A dealer must be able to take the battery out of this small robot from below, with a screwdriver and one finger. Design the tray that carries it.

Datum: the middle of the pack (x sideways, y rearward) and the underside of the robot's floor, 27 mm above the ground.

- Pack: 69 × 56 × 38 mm, x by y by z, 300 g. It stands on a 2 mm foam pad in the floor's hatch, with the pad's underside at the datum.
- Hatch: 73 mm wide, from y −31 rearward and open behind.
- Floor: M3 threads at x ±44, y ±26. In front of the hatch a finger opening, 26 mm wide, reaches y −56.
- A hook-and-loop strap, 20 × 1.5 mm, goes round pack and tray along y.

It carries the pack's 3 N and the jolts of 10 mm door sills. Quantity: 100 a year.

The tray closes the hatch from below, so it is a flat plate of 102 × 72 mm that overlaps the hatch at both sides and takes four screws at x ±44. With 3 N to carry, 3 mm acrylic is ample, and it keeps 24 mm to the ground. It is cut by laser.

For the finger, a tongue 32 mm wide runs forward to y −60, under the opening in the floor and 4 mm past its end. A man's index finger is about 17 to 20 mm wide at its last joint, so a 16 mm hole would be too small by 1 to 4 mm. The hole is therefore 22 mm wide, which leaves the widest finger 1 mm at each side, and 20 mm long, with its corners rounded to 9 mm and its middle at y −45. It has 5 mm of sheet left at the sides and the tip. It is cut after the plate is added, since the plate would otherwise fill its rear 1 mm.

The strap runs down both ends of the pack. Its slots lie at y ±28.75, half a strap's thickness outside the pack, so it pulls straight. They are 3 mm wide for the 1.5 mm strap, and 24 mm long with round ends, which leaves 21 mm of straight slot for its 20 mm width. Between the front slot and the finger hole 4.75 mm remain. The outer corners are rounded to 6 mm.

The model, in build123d:

```python
"""Battery tray. Its underside is z = 0, 3 mm below the datum; y = 0 lies 4 mm behind the middle of the pack."""

from build123d import *

THIN = 3
M3_HOLE = 3.4
SIDES = (1, -1)  # the strap's rear slot, then its front slot
BATTERY = (69, 56, 38)
BATTERY_Y = -4
STRAP = (20, 1.5)
TRAY = (102, 72)
PULL_Y, PULL_HOLE, PULL_TAB = -49, (22, 20, 9), (32, -64)  # the tray is pulled out by a finger; the tongue's width and the y of its tip
TRAY_SCREWS = [(x, BATTERY_Y + y) for x in (-44, 44) for y in (-26, 26)]
CUT = Mode.SUBTRACT


def panel(u0, u1, v0, v1, radius=0, mode=CUT):
    with Locations(((u0 + u1) / 2, (v0 + v1) / 2)):
        if radius:
            RectangleRounded(abs(u1 - u0), abs(v1 - v0), radius, mode=mode)
        else:
            Rectangle(abs(u1 - u0), abs(v1 - v0), mode=mode)


def holes(points, d):
    with Locations(*[tuple(p) for p in points]):
        Circle(d / 2, mode=CUT)


with BuildPart() as part:
    with BuildSketch():
        panel(-PULL_TAB[0] / 2, PULL_TAB[0] / 2, PULL_TAB[1], BATTERY_Y, 8, Mode.ADD)
        with Locations((0, BATTERY_Y)):
            RectangleRounded(*TRAY, 6)
            with Locations(*[(0, j * (BATTERY[1] + STRAP[1]) / 2) for j in SIDES]):
                SlotOverall(STRAP[0] + 4, THIN, mode=CUT)
        with Locations((0, PULL_Y)):  # cut after the plate is added, which would fill its rear end
            RectangleRounded(*PULL_HOLE, mode=CUT)
        holes(TRAY_SCREWS, M3_HOLE)
    extrude(amount=THIN)

result = part.part
```
